- This is the rear wall of a robot's front axle box. The axle hangs on it by one lengthwise pivot.
- Datum: the pivot's centre on the face toward the hull, z = 0; x sideways, y up, the box at negative z.
- Pivot: a 50 mm journal that passes through toward the hull. Its 90 mm flange bears on the wall's front face, with holes for six M8 on a 72 mm circle from 30° and for two 12 mm dowels at x = ±36.
- End blocks close the box at x = ±200. Each has holes for three M6 at y = -55, 0 and 55, z = -6.
- Top and bottom plates butt on the front face; their outer faces lie at y = ±90.
- A fixed, sealed thrust ring, 68 mm across, runs on the face at z = 0.
- Loads: 3.6 kN upward at the wheels' axis, 106 mm ahead of the wall's middle; 450 N m about the pivot when locked, 1,150 when the lock slips.
- Outdoors; 12 a year.

The wall is a flat plate, 400 x 180 x 12 mm, milled from 6061-T6 and painted. The holes, the ends and, on both faces, a circle of 92 mm round the pivot are masked: paint would jam the journal, settle under the flange and wear off under the thrust ring. The end bolts lie 6 mm from the rear face, so 12 mm puts them in the middle of the edge. Their M6 threads go 17 mm deep into the ends and are drilled in a jig.

The wheel load twists the plate: 3.6 kN x 106 mm = 380 N m, half to each side. Over a section of 180 x 12 mm that is 3 x 190,000 / (180 x 12²) = 22 MPa.

The lock's moment shouldn't rest on screw friction. Two reamed holes take the 12 mm dowels, 72 mm apart. At 1,150 N m each carries 16 kN, and 16,000 / (12 x 12) = 111 MPa on the hole, well below the alloy's yield. The six M8 threads go right through and only clamp the flange. The thrust ring reaches 34 mm from the pivot's centre, while the dowel holes begin at 30 mm and the threads at 32, so dowels and screws must end just below the rear face.

The model, in build123d:

```python
"""Axle back."""

import functools
import math
from build123d import *

def circle_of(count, radius, start=0, centre=(0, 0)):
    """Spots evenly spaced on a circle."""
    return [polar(radius, start + 360 * k / count, centre) for k in range(count)]


def polar(radius, angle, centre=(0, 0)):
    return (centre[0] + radius * math.cos(math.radians(angle)), centre[1] + radius * math.sin(math.radians(angle)))


def grid(firsts, seconds):
    return [(a, b) for a in firsts for b in seconds]


def both(value):
    return (-value, value)


PIVOT_WALL = 12
TRUNNION_BOLTS, TRUNNION_PINS = circle_of(6, 36, 30), grid(both(36), (0,))
AXLE_HALF = 200
AXLE_HEIGHT = 90
AXLE_BACK_BOLTS = (-55, 0, 55)
WAYS = {"+X": (1, 0, 0), "-X": (-1, 0, 0), "+Y": (0, 1, 0), "-Y": (0, -1, 0), "+Z": (0, 0, 1), "-Z": (0, 0, -1)}
PITCH = {3: 0.5, 4: 0.7, 5: 0.8, 6: 1, 8: 1.25, 10: 1.5, 16: 1.5, 20: 1.5}
DOWN = (Align.CENTER, Align.CENTER, Align.MAX)
CUT = Mode.SUBTRACT


def on(face, level, spots=((0, 0),)):
    """Places on a face that looks along an axis; spots give the two other coordinates, in the order x, y, z."""
    k = "XYZ".index(face[1])
    return [Location(Plane((*spot[:k], level, *spot[k:]), x_dir=(0, 1, 0) if k == 0 else (1, 0, 0), z_dir=WAYS[face])) for spot in spots]


def facing(axis, side):
    return ("+" if side > 0 else "-") + axis


def chained(arcs):
    """A face from arcs (start, middle, end) or corners (one point), joined by straight lines."""
    with BuildSketch(mode=Mode.PRIVATE) as sketch:
        with BuildLine():
            for arc, following in zip(arcs, arcs[1:] + arcs[:1]):
                if len(arc) == 3:
                    ThreePointArc(*arc)
                if (Vector(arc[-1]) - Vector(following[0])).length > 1e-6:
                    Line(arc[-1], following[0])
        make_face()
    return sketch.sketch


def outline(*corners):
    """A polygon through corners (a, b) or (a, b, radius)."""
    points, arcs = [Vector(c[:2]) for c in corners], []
    for k, (corner, here) in enumerate(zip(corners, points)):
        if len(corner) == 2 or not corner[2]:
            arcs.append((here,))
            continue
        back, ahead = (points[k - 1] - here).normalized(), (points[(k + 1) % len(points)] - here).normalized()
        half = math.acos(back.dot(ahead)) / 2
        run, rise = corner[2] / math.tan(half), corner[2] / math.sin(half) - corner[2]
        arcs.append((here + back * run, here + (back + ahead).normalized() * rise, here + ahead * run))
    return chained(arcs)


def panel(a0, a1, b0, b1, radius=0):
    return outline((a0, b0, radius), (a1, b0, radius), (a1, b1, radius), (a0, b1, radius))


def slab(sketch, start, end, axis="Z", mode=Mode.ADD):
    """Extrudes a sketch along an axis; it is drawn in the two other coordinates, in the order x, y, z."""
    plane = {"X": Plane.YZ.offset(start), "Y": Plane.XZ.offset(-start), "Z": Plane.XY.offset(start)}[axis]
    extrude(plane * sketch, amount=end - start, dir=WAYS["+" + axis], mode=mode)


def turned(*corners, place=Location(), mode=Mode.ADD):
    """Revolves corners (radius, z) or (radius, z, chamfer) about z."""
    points = []
    for k, corner in enumerate(corners):
        here = Vector(corner[:2])
        others = [Vector(corners[k - 1][:2]), Vector(corners[(k + 1) % len(corners)][:2])]
        points += [(here + (other - here).normalized() * corner[2],) for other in others] if len(corner) == 3 else [(here,)]
    revolve(place * (Plane.XZ * chained(points)), Axis.Z.located(place), mode=mode)


def holes(places, diameter, depth):
    with Locations(*places):
        Cylinder(diameter / 2, depth, align=DOWN, mode=CUT)


def tapped(places, size, depth):
    """Blind threads, drilled deeper than they are tapped; a thread right through is a hole of its size."""
    holes(places, size, depth)
    holes(places, round((size - PITCH[size]) * 20) / 20, depth + 2.5 * PITCH[size])


def seat(place, diameter, depth):
    """A bored seat with its lead-in."""
    radius = diameter / 2
    turned((0, 0), (radius + 0.5, 0), (radius, -0.5), (radius, -depth), (0, -depth), place=place, mode=CUT)


PIECES = {}
BAR = "aluminium 6061-T6"
GREEN = "#364248 paint"


def listed(function, **words):
    PIECES[function.__name__.removeprefix("make_").replace("_", " ").capitalize()] = words
    return functools.cache(function)


def made(material, finish, **words):
    return lambda function: listed(function, folder=function.__name__.removeprefix("make_"), material=material, finish=finish, **words)


@made(BAR, GREEN)
def make_axle_back():
    """z = 0 is the face toward the hull, y is up."""
    with BuildPart() as part:
        slab(panel(-AXLE_HALF, AXLE_HALF, -AXLE_HEIGHT, AXLE_HEIGHT), -PIVOT_WALL, 0)
        seat(on("-Z", -PIVOT_WALL)[0], 50, PIVOT_WALL)
        holes(on("+Z", 0, TRUNNION_BOLTS), 8, PIVOT_WALL)
        holes(on("+Z", 0, TRUNNION_PINS), 11.98, PIVOT_WALL)
        for side in (-1, 1):
            tapped(on(facing("X", side), side * AXLE_HALF, grid(AXLE_BACK_BOLTS, (-PIVOT_WALL / 2,))), 6, 17)
    return part.part


result = make_axle_back()
```
